- Job: one of two girders in a travelling bridge. A carriage with a robot arm runs on both.
- Datum: mid-span, and the girder's centre line.
- Supports: runways 2,375 mm to each side. The girder rests on plates that end 2,715 mm from mid-span; a 10 mm cover closes each end within that length.
- Partner: parallel, 500 mm away between centres. A 330 mm wide flange must pass up between the two.
- On top: a 50 mm wide rail base, 30 mm off centre, away from the partner. A limit switch near each end needs two M6 threads, 16 mm apart, 40 mm off centre toward the partner and 2,231 mm from mid-span.
- Load on the rail at mid-span: 4.4 kN down; in an emergency stop 27 kN more, up or down.
- Sag: 1 mm at most.
- The bridge is lifted by two 50 mm bars through both girders, one on each side of mid-span.
- 12 a year.

The rail stands off centre, so its load also twists the girder. That calls for a closed section, and the passing flange limits the width. A rectangular S235 tube, 150 x 250 x 8, leaves 350 mm between the girders, so the flange has 10 mm on each side.

Set upright, the tube sags 0.94 mm under 4.4 kN over 4,750 mm, just inside the limit. In an emergency stop 31 kN x 4.75 m / 4 = 37 kN·m gives about 93 N/mm², well below yield.

It is sawn to 5,410 mm; with two 10 mm covers it ends flush with the plates below. All holes are drilled in a jig. Two M6 threads near each end go into the top wall, whose 8 mm is enough for a small switch.

For lifting, 60 mm holes go through both side walls, 875 mm to each side of mid-span. They are at half height, where bending stress is lowest.

CAD program (build123d, mm):

```python
"""Trailing girder."""

from collections import namedtuple
from build123d import *

SPAN = 4750  # from runway to runway
Tube = namedtuple("Tube", "w h wall r")  # walls of closed tubes
CAP_T = 10
LIFT_HOLE = 60
TROUGH_L = 1710
FIRST_TROUGH_L = 1345
TROUGH_BOLT_Y = 35
TROUGH_BOLT_IN = 10
TROUGH_LAP = 160
OUTER_TROUGH_X = -130
LONG_ARM_X = [OUTER_TROUGH_X - TROUGH_LAP] + [OUTER_TROUGH_X - FIRST_TROUGH_L - k * TROUGH_L for k in range(7)]
SADDLE_OUT = 340
TWIN_GIRDER = Tube(150, 250, 8, 16)
GIRDER_L = SPAN + 2 * (SADDLE_OUT - CAP_T)
GIRDER_HOLE_Y, GIRDER_PITCH = 875, 500
Bridge = namedtuple("Bridge", "name x travel way face rails_x rack_x sensor_x bumper_x duct_x tow_x box_x anchor bend")
BRIDGE_A = Bridge(
    "A", -2525, (-7100, 1900), 1, (GIRDER_PITCH + TWIN_GIRDER.w) / 2, (-280, 280), 214, -210, 0, GIRDER_PITCH / 2, 100, -50, LONG_ARM_X[3], -880,
)
DUCT_Y = range(480, 2581, 700)  # cable clamps under the partner; this girder has none
SENSOR_Y = 112
SENSOR_BOLTS = [(-8, 32), (8, 32)]
PITCH = {6: 1, 8: 1.25, 10: 1.5, 12: 1.75, 16: 2, 20: 2.5}
COUNTERBORE, COUNTERBORE_DEPTH = 18, 11  # DIN 974, for M10
X, Y, Z = Vector(1, 0, 0), Vector(0, 1, 0), Vector(0, 0, 1)
STANDING = (Align.CENTER, Align.CENTER, Align.MIN)
Bore = namedtuple("Bore", "at along d depth kind", defaults=["plain"])  # plain, tapped, blind (tapped), reamed, socket (blind, reamed), countersunk, counterbored


def on(origin, z=Z, x=None):
    """A place with its z axis along z and its x axis along x."""
    return Plane(origin, x_dir=x if x is not None else Y if abs(Vector(z).X) > 0.9 else X, z_dir=z).location


def drill(holes):
    """Cuts a hole table into the piece that is being built."""
    for d, depth, kind in sorted({hole[2:] for hole in holes}):
        with Locations(*[on(hole.at, hole.along) for hole in holes if hole[2:] == (d, depth, kind)]):
            Cylinder(d / 2, depth, align=STANDING, mode=Mode.SUBTRACT)
            if kind == "blind":
                Cylinder((d - PITCH[d]) / 2, depth + 2 * PITCH[d], align=STANDING, mode=Mode.SUBTRACT)
            if kind == "countersunk":
                Cone(d, 0, d, align=STANDING, mode=Mode.SUBTRACT)
            if kind == "counterbored":
                Cylinder(COUNTERBORE / 2, COUNTERBORE_DEPTH, align=STANDING, mode=Mode.SUBTRACT)


def girder_holes(size, sensor_x=None, duct_x=None):
    """A girder's own z runs from runway to runway, with 0 at mid-span; its own y is up."""
    holes = [Bore((-way * size.w / 2, 0, z), (way, 0, 0), LIFT_HOLE, size.wall) for way in (-1, 1) for z in (-GIRDER_HOLE_Y, GIRDER_HOLE_Y)]
    if sensor_x is not None:
        holes += [
            Bore((sensor_x + x, size.h / 2, end * (SPAN / 2 - SENSOR_Y - y)), (0, -1, 0), 6, size.wall, "tapped")
            for end in (-1, 1)
            for x, y in SENSOR_BOLTS
        ]
    if duct_x is not None:
        holes += [Bore((duct_x + x, -size.h / 2, SPAN / 2 - y - dy), (0, 1, 0), 6, size.wall, "tapped") for y in DUCT_Y for dy, x in CLAMP_BOLTS]
    return holes


CLAMP_BOLTS = [(TROUGH_BOLT_IN, side * TROUGH_BOLT_Y) for side in (-1, 1)]
TRAILING_GIRDER_HOLES = girder_holes(TWIN_GIRDER, BRIDGE_A.sensor_x + GIRDER_PITCH / 2)
size = TWIN_GIRDER
length = GIRDER_L
holes = TRAILING_GIRDER_HOLES
start = -GIRDER_L / 2

with BuildPart() as part:
    with BuildSketch(Plane.XY.offset(start)):
        RectangleRounded(size.w, size.h, size.r)
        RectangleRounded(size.w - 2 * size.wall, size.h - 2 * size.wall, size.r - size.wall, mode=Mode.SUBTRACT)
    extrude(amount=length)
    drill(holes)

result = part.part
```
